A wall-climbing robot's rear leg needs a foot with its peeling cam on the left; two are made a year. The ankle axis is y, the toe points to +x, and the wall is at z = −10.5 mm.

Interfaces:

- A flat sole 36 × 16 mm for a 3.5 mm thick pad, from x = −29.5 to 6.5 and y = −5.5 to 10.5.
- The shin's eye, 4 mm in diameter and 3.5 wide, on a 1 mm wire pin. The shin stays that thick and wide up to 4.6 mm from the axis, and is 6.5 mm square beyond. Its lean ends at 35° toward the heel and 70° toward the toe, against up to 180 N·mm.
- A cam gearmotor with its axis at x = −20, z = 0 and its front at y = 12.5: gearbox 12 × 10 × 9, then a 12 mm can flattened to 10.
- A sensor of 7 × 6 × 4 mm facing the cam from x = −24, y = 13, with its base at z = 5.9.
- A rubber band, 3 × 0.8 mm, that comes down both sides of the foot's middle at x = −10. It must stay captive when slack and be replaceable with the pad on.

Sole, motor and ankle lie close together here, so I make the foot one solid block, resin-printed standing on its heel, with supports under the housing. Printed on its sole, the lip of the band's tongue would start in mid-air and not form. The block is 3.5 mm thick round the ankle. On the cam's side a ramp climbs from there to the motor's housing.

The housing encloses all 9 mm of the gearbox in a 12.2 × 10.2 mm pocket, whose flats take the motor's torque. Behind it a flat-sided bore takes the can. The roof is 1.6 mm thick, and half of that is recessed to seat the sensor.

The ramp would block the band, so a well is cut down to the 2 mm sole round the 7 mm rib. It leaves 1.5 mm beside the rib on the ramp's side, enough for the 0.8 mm band. The band lies under a tongue with a 0.5 mm mouth, so it goes in or out only when stretched thin.

At the ankle, two lugs leave a 4 mm slot for the eye. Buttresses 5 mm wide rise from the sole as stops. Their 4 and 3 mm reach along the shin keeps the end forces to 45 and 60 N.

CAD program (CadQuery, mm):

```python
"""Left square foot."""

import math

import cadquery as cq

ANKLE_Z = 10.5  # ankle axis above the wall
ANKLE_TO_HEEL, ANKLE_TO_TOE = 35, 70  # the lower link's lean at the ankle's two stops; the band holds a free foot on the first
CORNER_R = 1
MOTOR_W, MOTOR_H = 12, 10
GEARBOX_L, CAN_L, CAP_L = 9, 13.5, 1.5
MOTOR_L = GEARBOX_L + CAN_L + CAP_L
GLUE_GAP = 0.1  # on each side of what is glued into a print or a laser-cut hole
RUN_GAP = 0.25  # between two links
LEAD_IN = 0.3
HOUSING_W = 15
EYE_D, EYE_W = 4, 3.5
SHEET_T, POST_H, BACKING_T, SOLE_T = 1, 1.5, 1, 2
SOLE_BOTTOM = SHEET_T + POST_H + BACKING_T - ANKLE_Z  # heights on a foot count from the ankle axis
SOLE_TOP = SOLE_BOTTOM + SOLE_T
SQUARE_W, SQUARE_X, SQUARE_HEEL = 16, 6.5, -29.5  # the rear sole's width and its two ends
SQUARE_ASIDE = 2.5  # a rear sole and its motor lie this far from the ankle toward the cam
DECK_Z, RAMP_X, RAMP_Z = -3.5, -2, 3  # a rear foot is one block: its top round the ankle, and the ramp from there up to the motor's housing
BAND_WELL = 10  # in that block, round the band's tongue
LUG_D, LUG_W = 7, 8
RIB_W, RIB_H = 7, 3.8
HEEL_STOP_L, TOE_STOP_L, STOP_W, STOP_T = 4, 3, 5, 2  # the ankle's stops between the lugs: their reach along the lower link, their width and their thickness at that end
HOOK_Z, HOOK_L, HOOK_SLOT = SOLE_TOP + 2.3, 5, 1.3  # the rib's top is a tongue that the band lies under
HOOK_LIP = 0.8  # it leaves a mouth of 0.5, which the band passes only when it is stretched thin
PIN_HOLE = 1.3
CAM_X, CAM_Z = -20, SOLE_TOP + MOTOR_H / 2
CAM_MOTOR_Y = 10  # the gearbox's face beside the sole's middle
CRADLE_TOP = CAM_Z + MOTOR_H / 2 + 1.7
CAM_GAP = 1.5  # between the gearbox and the cam
IR_W = 7
IR_L = 6
IR_SEAT = 0.8
IR_GAP = 1  # from the lenses to the cam, the distance that the sensor is made for
IR_X, IR_Y = CAM_X - (HOUSING_W - IR_W) / 2, CAM_MOTOR_Y + CAM_GAP - IR_GAP  # flush with the cradle's heel, where it faces the parked cam's lobe
BOTTOM = (True, True, False)


def turned(x, y, angle):
    """A point turned about the origin."""
    a = math.radians(angle)
    return x * math.cos(a) - y * math.sin(a), x * math.sin(a) + y * math.cos(a)


def swing_room(half, start, end, reach, width):
    """What a bar of that half-thickness sweeps as it turns about the ankle between two angles."""
    fan = [start + (end - start) * k / 4 for k in range(5)]
    points = [
        turned(0, -half, start),
        turned(reach, -half, start),
        *[turned(reach + half, 0, a) for a in fan],
        turned(reach, half, end),
        turned(0, half, end),
    ]
    hub = cq.Workplane("XZ").circle(half).extrude(width / 2, both=True)
    return cq.Workplane("XZ").polyline(points).close().extrude(width / 2, both=True).union(hub)


aside, wall = SQUARE_ASIDE, CAM_X + HOUSING_W / 2
y0, y1 = aside - SQUARE_W / 2, aside + CAM_MOTOR_Y

shoe = (
    cq.Workplane(origin=((SQUARE_HEEL + SQUARE_X) / 2, aside, SOLE_BOTTOM))
    .box(SQUARE_X - SQUARE_HEEL, SQUARE_W, DECK_Z - SOLE_BOTTOM, centered=BOTTOM)
    .edges("|Z")
    .fillet(CORNER_R)
)
ramp = (
    cq.Workplane("XZ", origin=(0, y0, 0))
    .polyline([(wall, DECK_Z), (RAMP_X, DECK_Z), (wall, RAMP_Z)])
    .close()
    .extrude(-SQUARE_W)
)
band_well = cq.Workplane(origin=(wall, BAND_WELL / 2 - SQUARE_W, SOLE_TOP)).box(
    -wall - LUG_D / 2, SQUARE_W, CRADLE_TOP - SOLE_TOP, centered=False
)
ankle_well = cq.Workplane(origin=(0, BAND_WELL / 2 - SQUARE_W, DECK_Z)).box(
    LUG_D, SQUARE_W, RAMP_Z - DECK_Z, centered=(True, False, False)
)
shoe = shoe.union(ramp).cut(band_well).cut(ankle_well)

rib = cq.Workplane(origin=(CAM_X / 2, 0, SOLE_TOP)).box(-CAM_X, RIB_W, RIB_H, centered=BOTTOM)
shoe = shoe.union(rib)

# each of the ankle's stops is a buttress that stands on the sole
for s, lean, length in ((-1, ANKLE_TO_HEEL, HEEL_STOP_L), (1, ANKLE_TO_TOE, TOE_STOP_L)):
    root, tip, back = (
        turned(s * (EYE_D / 2 + depth), along, -s * lean)
        for depth, along in ((0, 0), (0, length), (STOP_T, length))
    )
    stop = (
        cq.Workplane("XZ")
        .polyline([root, tip, back, (back[0], SOLE_TOP), (root[0], SOLE_TOP)])
        .close()
        .extrude(STOP_W / 2, both=True)
    )
    shoe = shoe.union(stop)

lug = (
    cq.Workplane("XZ")
    .circle(LUG_D / 2)
    .extrude(LUG_W / 2, both=True)
    .union(cq.Workplane(origin=(0, 0, SOLE_TOP)).box(LUG_D - 2, LUG_W, -SOLE_TOP, centered=BOTTOM))
    .cut(cq.Workplane("XZ").circle(PIN_HOLE / 2).extrude(LUG_W, both=True))
    .faces("<Y or >Y")
    .edges(cq.selectors.RadiusNthSelector(0))
    .chamfer(LEAD_IN)
)
slot_w = EYE_W + 2 * RUN_GAP
stops = swing_room(EYE_D / 2, 90 - ANKLE_TO_TOE, 90 + ANKLE_TO_HEEL, LUG_D, slot_w)  # the slot's ends stop the ankle
eye_room = cq.Workplane("XZ").circle(EYE_D / 2 + RUN_GAP).extrude(slot_w / 2, both=True)
shoe = shoe.union(lug).cut(stops).cut(eye_room)

housing = (
    cq.Workplane(origin=(CAM_X, (y0 + y1) / 2, SOLE_BOTTOM))
    .box(HOUSING_W, y1 - y0, CRADLE_TOP - SOLE_BOTTOM, centered=BOTTOM)
    .edges("|Y and >Z")
    .fillet(1.5)
)
# the motor's flat-sided can
can = (
    cq.Workplane("XZ", origin=(CAM_X, y0, CAM_Z))
    .circle(MOTOR_W / 2 + GLUE_GAP)
    .extrude(MOTOR_L / 2, both=True)
    .intersect(
        cq.Workplane(origin=(CAM_X, y0, CAM_Z)).box(2 * MOTOR_W, 2 * MOTOR_L, MOTOR_H + 2 * GLUE_GAP)
    )
)
shoulder = aside + CAM_MOTOR_Y - GEARBOX_L  # the gearbox's back plate seats here
pocket_w, pocket_h = MOTOR_W + 2 * GLUE_GAP, MOTOR_H + 2 * GLUE_GAP
pocket = cq.Workplane("XZ", origin=(CAM_X, y1, CAM_Z)).rect(pocket_w, pocket_h).extrude(y1 - shoulder)
mouth = (
    cq.Workplane("XZ", origin=(CAM_X, y1, CAM_Z))
    .rect(pocket_w + 2 * LEAD_IN, pocket_h + 2 * LEAD_IN)
    .workplane(offset=LEAD_IN)
    .rect(pocket_w, pocket_h)
    .loft()
)
ir_seat = cq.Workplane(origin=(IR_X, aside + IR_Y - IR_L / 2, CRADLE_TOP - IR_SEAT)).box(
    IR_W + 2 * GLUE_GAP, IR_L, IR_SEAT, centered=BOTTOM
)
shoe = shoe.union(housing).cut(can).cut(pocket).cut(mouth).cut(ir_seat)

hook_x = wall + HOOK_L
hook = (
    cq.Workplane("XZ")
    .polyline(
        [
            (wall, HOOK_Z - HOOK_SLOT),
            (hook_x + HOOK_SLOT, HOOK_Z - HOOK_SLOT),
            (hook_x + HOOK_SLOT, HOOK_Z + RIB_H),
            (hook_x, HOOK_Z + RIB_H),
            (hook_x, HOOK_Z - HOOK_LIP),
            (hook_x - HOOK_LIP, HOOK_Z - HOOK_LIP),
            (hook_x - HOOK_LIP, HOOK_Z),
            (wall, HOOK_Z),
        ]
    )
    .close()
    .extrude(RIB_W / 2, both=True)
)
result = shoe.cut(hook)
```
